Glossy black top cover of an indoor delivery robot. Datum: centre of the head shelf's top face; y rearward, z up.

- Shelf radius 196.5. M4 screws come from below at (±179, -58, 0) and, on posts, at (±166, 80, 40).
- Fits inside white covers with a 202.6 bore.
- Screen glass 170 × 127, centred at y = 85, z = 73, rising 10 degrees rearward. The tablet's face, 190 × 146, lies 5.9 under it, with a foam seal between.
- Speakers face up at (±137, 32).
- Seven microphones, at (0, -68) and on a 28 radius round it, ports at z = 13 under 3 mm foam; each needs its own sound path.
- An infrared depth camera looks out through the rear wall, 35 degrees downward. It hangs under the shelf, with the middle of its face at (8, 182, -41).
- Rear wall: one 16 mm stop button with a 30 head, two 12 mm push buttons.
- The door, radius 196, rises under the front edge. Shut, its roof climbs 13 degrees inward from a corner at z = -11, which is rounded by 52; its rear edge is at y = -107.
- No painting. 3,000 a year.

The camera decides the material: polycarbonate comes in a grade that is black to the eye and clear to infrared, so the wall needs no window. Injection moulding in a polished tool gives the gloss without paint, and forms bosses and ducts in the same shot.

The wall is 3 thick. The drum is 202 in radius at its foot, 0.6 inside the white covers, and narrows upward by 0.6 degrees to leave the mould.

A raised bezel follows the screen's slope round a 172 × 128 window. It stands 0.5 over the glass, and its underside leaves 3.4 for the foam. Seven ducts reach down to z = 15 and squeeze the microphones' foam from 3 to 2, which seals each path. Groups of 3 mm holes lie over the speakers. Four bosses take brass inserts. Their walls are about 3 thick at the root, as thick as the skin. On a plain underside the largest ball that fits into the joint would be 3.8 across, and would leave sink marks in the gloss. So the skin's underside has a groove 1 deep and about 2 wide round each root, and each boss's hole runs 1 into the skin. That leaves 2 there, and the ball shrinks to 3.1, close to the skin's own 3.

The button holes lie across the mould's draw, so they are drilled in a jig instead of needing slides. They are 59 apart, which keeps a hand that strikes the stop off the other two. The front edge is cut 1.2 clear of the door.

The part in CadQuery (millimetres):

```python
"""Crown. The origin is on the floor under the robot's middle; the brief's datum, the head shelf's top face, lies at z = 883."""

import math
import cadquery as cq

SIDES = (-1, 1)
FAR = 1200


def tan(degrees):
    return math.tan(math.radians(degrees))


def polar(r, degrees, centre=(0, 0)):
    return centre[0] + r * math.cos(math.radians(degrees)), centre[1] + r * math.sin(math.radians(degrees))


def pattern(dx, dy, centre=(0, 0)):
    """Two or four points, dx and dy to each side of a centre."""
    return [(centre[0] + x, centre[1] + y) for y in sorted({-dy, dy}) for x in sorted({-dx, dx})]


def below(points, z):
    return [cq.Location(cq.Plane(origin=(x, y, z), xDir=(1, 0, 0), normal=(0, 0, -1))) for x, y in points]


WALL = 3
CORE_R = 202
DOME_R, DOME_Y, DOME_TOP = 1430, 340, 975  # the crown's top is part of a sphere whose summit lies behind the robot
CROWN_EDGE, CROWN_DRAFT, CROWN_DIP_Z, CROWN_HEM_Z = 10, 0.6, 732, 850
BROW_LINE = [(176, -166), (150, -139), (132, -122), (112, -110), (92, -108), (74, -117), (42, -128), (0, -132)]  # the crown's edge over the door, in plan
BROW_Z = 880
BEZEL_W, BEZEL_L, BEZEL_R = 206, 162, 14
SCREEN_W, SCREEN_L, SCREEN_Y, SCREEN_Z, SCREEN_TILT = 172, 128, 85, 956.5, 10
GRILLE_X, GRILLE_Y, GRILLE_PITCH, GRILLE_STEP, GRILLE_ROWS = 124, -6, 8, 6, (4, 5, 6, 5, 6, 5, 5, 4, 4, 3, 3, 2, 2)  # holes in each row, front to rear
MIC_Y, MIC_R = -68, 28
MIC_PORTS = [(0, 0), *[polar(MIC_R, a) for a in range(30, 360, 60)]]
DOOR_R = 196
DOOR_Z1 = 872
DOOR_SHOULDER = 52
DOOR_ROOF = 13
DOOR_BACK = -107
BUTTON_Z, BUTTON_STEP = 930, 17  # stop, power and brake release stand in the crown's rear wall, so many degrees apart
STOP_HOLE, POWER_HOLE = 16.5, 12.2  # for buttons of sizes 16 and 12 to IEC 60947-5-1
PLATE = 3
SPACER_L = 40
ROOF_Z = 880
ROOF_TOP = ROOF_Z + PLATE
CROWN_FRONT, CROWN_REAR = pattern(179, 0, (0, -58)), pattern(166, 0, (0, 80))  # outside the cargo compartment under the shelf, where a screwdriver reaches from below
MIC_SIZE = (70, 68, 13)
MIC_GAP = 2


def turned(*points):
    """A round body about z from (radius, z) points."""
    return cq.Workplane("XZ").polyline(points).close().revolve(360, (0, 0, 0), (0, 1, 0))


def placed(tool, places):
    """Copies of a tool, one at each place."""
    return cq.Workplane(obj=cq.Compound.makeCompound([tool.val().moved(place) for place in places]))


def pin(d, length, draft=0):
    """A round pin from z = 0 down; with draft it grows as it goes."""
    return turned((0, 0), (0, -length), (d / 2 + length * tan(draft), -length), (d / 2, 0))


def crown_drum(inset=0):
    z0, height = CROWN_DIP_Z - 10 - inset, 270
    r0 = CORE_R - inset + (CROWN_DIP_Z - z0) * tan(CROWN_DRAFT)
    drum = cq.Solid.makeCone(r0, r0 - height * tan(CROWN_DRAFT), height)
    return cq.Workplane(obj=drum).rotate((0, 0, 0), (0, 0, 1), -90).translate((0, 0, z0))


def crown_body(inset=0):
    """The crown as a solid, less inset: a drafted drum under the dome, the raised screen bezel, and the brow over the door."""
    brow = [(x, y + 1.2 * inset) for x, y in BROW_LINE + [(-x, y) for x, y in BROW_LINE[-2::-1]]]
    lean = cq.Vector(0, tan(1.5), 1)
    bezel = (
        cq.Workplane("XY", origin=(0, 0, -inset))
        .placeSketch(cq.Sketch().rect(BEZEL_W - 1.6 * inset, BEZEL_L - 1.6 * inset).vertices().fillet(BEZEL_R - inset))
        .extrude(-30, taper=-(SCREEN_TILT + 2))
        .faces(">Z")
        .edges()
        .fillet(4 - inset)
        .rotate((0, 0, 0), (1, 0, 0), SCREEN_TILT)
        .translate((0, SCREEN_Y, SCREEN_Z))
    )
    dome = (
        cq.Workplane("XY")
        .sphere(DOME_R - inset)
        .rotate((0, 0, 0), (0, 1, 0), 90)
        .translate((0, DOME_Y, DOME_TOP - DOME_R))
    )
    body = crown_drum(inset).intersect(dome).faces("%SPHERE").edges().fillet(CROWN_EDGE - inset)
    outline = (
        cq.Workplane("XY", origin=cq.Vector(0, 0, BROW_Z) - lean * 200)
        .spline(brow)
        .lineTo(-250, -250)
        .lineTo(250, -250)
        .close()
        .val()
    )
    body = body.cut(cq.Workplane(obj=cq.Solid.extrudeLinear(outline, [], lean * 300)))
    if not inset:
        body = body.faces("%EXTRUSION").edges().filter(lambda e: e.Center().z > CROWN_DIP_Z).fillet(3)
    return body.union(bezel)


def crown_hem():
    """What lies under the crown's lower edge, which the white shells hide."""
    return (
        cq.Workplane("YZ", origin=(-400, 0, 0))
        .polyline([(-400, 0), (400, 0), (400, CROWN_DIP_Z), (176, CROWN_DIP_Z), (130, CROWN_HEM_Z), (-50, CROWN_HEM_Z), (-125, 800), (-400, 800)])
        .close()
        .extrude(800)
    )


def door_room():
    rear = cq.Workplane("XY", origin=(0, DOOR_BACK + 8, 0)).box(FAR, FAR, FAR, centered=(True, False, False))
    return door_body(-1.2).cut(rear)


BUTTON_R = CORE_R - (BUTTON_Z - CROWN_DIP_Z) * tan(CROWN_DRAFT)
STOP, POWER, RELEASE = [
    cq.Location((0, 0, 0), (0, 0, 1), k * BUTTON_STEP) * cq.Location((0, BUTTON_R, BUTTON_Z), (1, 0, 0), CROWN_DRAFT - 90)
    for k in (0, 1, -1)
]
BUTTON_HOLES = ((STOP, STOP_HOLE), (POWER, POWER_HOLE), (RELEASE, POWER_HOLE))


def crown_moulding():
    """Black to the eye and clear to infrared: the rear depth camera looks through its wall."""
    grille = [(s * (GRILLE_X + (k + row % 2 / 2) * GRILLE_PITCH), GRILLE_Y + row * GRILLE_STEP) for s in SIDES for row, count in enumerate(GRILLE_ROWS) for k in range(count)]
    feet = below(CROWN_FRONT, ROOF_TOP) + below(CROWN_REAR, ROOF_TOP + SPACER_L)
    ducts = below([(x, MIC_Y + y) for x, y in MIC_PORTS], ROOF_TOP + MIC_SIZE[2] + MIC_GAP)
    # four take a brass insert, and seven lead the sound to the microphones
    bosses = (
        placed(pin(10, 40, 1), feet)
        .union(placed(pin(6, 30, 0.6), ducts))
        .cut(placed(turned((0, 0), (0, -40), (2.1, -40), (2.5, -7), (2.5, 0)), feet))
        .intersect(crown_body(WALL / 2))
    )
    # 1 deep in the skin's underside, round the inserts' bosses and in their holes, against sink marks
    recesses = placed(pin(15.4, 40, -1), feet).intersect(crown_body(WALL - 1))
    screen = (
        cq.Workplane("XY", origin=(0, SCREEN_Y, 895))
        .box(SCREEN_W, SCREEN_L, 100, centered=(True, True, False))
        .edges("|Z")
        .fillet(2)
    )
    holes = cq.Workplane("XY", origin=(0, 0, 895)).pushPoints(grille).circle(1.5).extrude(100)
    return (
        crown_body()
        .cut(crown_body(WALL))
        .cut(recesses)
        .cut(crown_hem())
        .cut(door_room())
        .union(bosses)
        .cut(placed(pin(2.8, 30, -0.8), ducts))
        .cut(screen)
        .cut(holes)
    )


def door_body(inset=0):
    r, z = DOOR_R - inset, DOOR_Z1 - inset * (1 - tan(DOOR_ROOF))
    return (
        cq.Workplane("YZ")
        .polyline([(0, 0), (r, 0), (r, z), (0, z + r * tan(DOOR_ROOF))])
        .close()
        .revolve(360, (0, 0, 0), (0, 1, 0))
        .edges("%CIRCLE")
        .edges(">Z")
        .fillet(DOOR_SHOULDER - inset)
    )


crown = crown_moulding()
for place, d in BUTTON_HOLES:
    crown = crown.cut(placed(pin(d, 3 * WALL), [place * cq.Location((0, 0, WALL))]))

result = crown
```
